This plate is the floor of a spraying drone's hub. Datum: hub centre, x right as seen from the front, y rearward. Six arms lie at 0°, 60° and so on.

- Arm blocks on top, four M4 each: 157 and 176 mm out, 14.5 mm either side of the arm's line. Each puts 1 kN into the plate's plane.
- Plastic tank below: six M6, 79 mm out, under the arms. It swells and shrinks up to 1 mm there.
- M3, in line with the arms: posts 96 mm out, board spacers 64 mm out.
- Motor controllers midway between arms: M3, 128 mm out, 30 mm either side. They shed heat into the plate.
- Pump ribs: M4 at x −10 and 45, y 104 and 154.
- Wall tabs, 2 × 16 mm: midway between arms, 165 mm out, 48 mm either side.
- Brace eyes, 12.5 mm across, pass at x ±180.

Six cable bundles need tying down. Water must drain. 100 a year.

The plate carries 1 kN from each arm in its own plane and cools six controllers, so I want strong, conductive sheet: 3 mm 7075, cut by laser. Four M4 screws share the load at 1,000 / (4 × 4 × 3) = 21 MPa of bearing.

The outline is a hexagon 340 mm across flats, which leaves 3.8 mm of metal outside the wall slots. Its corners are cut off 182 mm out. The wall slots are 2.4 × 16.4 mm, 0.2 mm clear of the tabs all round.

The tank's six holes are radial slots, 6.6 mm wide and 2 mm longer than that, so the plastic can move without straining its screws. The brace eyes pass through notches 14 mm wide, open at the edge. Beside each controller, two 5 × 3 mm slots take a cable tie and also drain the hub.

The part in CadQuery (millimetres):

```python
"""Lower plate."""

from math import cos, radians, sin
import cadquery as cq

CLEAR = {2.5: 2.9, 3: 3.4, 4: 4.5, 5: 5.5, 6: 6.6}  # ISO 273, medium
ARMS, ARM_STEP = 6, 60
FLOOR_T = 3
HUB_FLAT = 170
HUB_CORNER = 182
WALL_R = 164
WALL_T = 2
TAB_S = 48
TAB_L = 16
TAB_PLAY = 0.2
POST_R = 96
BOARD_HOLE_R = 64
ESC_R = 128
ESC_SCREWS = [(0, -30), (0, 30)]
HINGE_R = 190
BLOCK_SCREWS = [(x, y) for x in (-33, -14) for y in (-14.5, 14.5)]
INSERT_R = 79
INSERT_PLAY = 2
RIB_X = (-10, 45)
RIB_SCREW_Y = (104, 154)
BOOM_X = 180


def polar(r, angle):
    return r * cos(radians(angle)), r * sin(radians(angle))


def circle_of(r, count, start=0):
    return [polar(r, start + 360 * k / count) for k in range(count)]


def rot_z(angle):
    return cq.Location((0, 0, 0), (0, 0, 1), angle)


def turn(point, angle):
    x, y = point
    c, s = polar(1, angle)
    return x * c - y * s, x * s + y * c


def hexagon(flat, corner, r):
    """Corners under the arms, cut off at the radius corner."""
    across = 2 / cos(radians(ARM_STEP / 2))  # diameter over corners, per radius to a flat
    corners = (
        cq.Workplane("XY")
        .transformed(rotate=(0, 0, ARM_STEP / 2))
        .polygon(ARMS, corner * across)
        .extrude(FLOOR_T)
    )
    return (
        cq.Workplane("XY")
        .polygon(ARMS, flat * across)
        .extrude(FLOOR_T)
        .intersect(corners)
        .edges("|Z")
        .fillet(r)
    )


ROOT_HOLES = [turn((HINGE_R + x, y), ARM_STEP * k) for k in range(ARMS) for x, y in BLOCK_SCREWS]
POSTS = circle_of(POST_R, ARMS)
BOARD_HOLES = circle_of(BOARD_HOLE_R, ARMS)
RIB_HOLES = [(x, y) for x in RIB_X for y in RIB_SCREW_Y]
BAYS = [ARM_STEP * (k - 0.5) for k in range(ARMS)]  # each arm's speed controller lies along the wall before it
ESC_HOLES = [turn((ESC_R + x, y), bay) for bay in BAYS for x, y in ESC_SCREWS]
ESC_TIES = [rot_z(bay) * cq.Location((101, -32, 0)) * rot_z(90) for bay in BAYS]  # x along the bundle
TABS = [rot_z(bay) * cq.Location((WALL_R + WALL_T / 2, y, 0)) for bay in BAYS for y in (-TAB_S, TAB_S)]


def hub_plate():
    """The outline, with the holes for the arm blocks and the posts."""
    return (
        hexagon(HUB_FLAT, HUB_CORNER, 5)
        .pushPoints(ROOT_HOLES)
        .circle(CLEAR[4] / 2)
        .cutThruAll()
        .pushPoints(POSTS)
        .circle(CLEAR[3] / 2)
        .cutThruAll()
    )


# for cable ties; they also drain the hub
tie_slots = (
    cq.Workplane("XY")
    .pushPoints([tie * cq.Location((0, y, 0)) for tie in ESC_TIES for y in (-8.5 / 2, 8.5 / 2)])
    .rect(5, 3)
    .extrude(FLOOR_T)
    .edges("|Z")
    .fillet(0.6)
)

result = (
    hub_plate()
    .pushPoints(TABS)
    .rect(WALL_T + 2 * TAB_PLAY, TAB_L + 2 * TAB_PLAY)
    .cutThruAll()
    .polarArray(INSERT_R, 0, 360, ARMS)
    .slot2D(INSERT_PLAY + CLEAR[6], CLEAR[6])
    .cutThruAll()
    .pushPoints(RIB_HOLES)
    .circle(CLEAR[4] / 2)
    .cutThruAll()
    .pushPoints(BOARD_HOLES + ESC_HOLES)
    .circle(CLEAR[3] / 2)
    .cutThruAll()
    .polarArray(BOOM_X + 5, 0, 360, 2)  # room for the brace eyes
    .slot2D(10 + 14, 14)
    .cutThruAll()
    .cut(tie_slots)
)
```
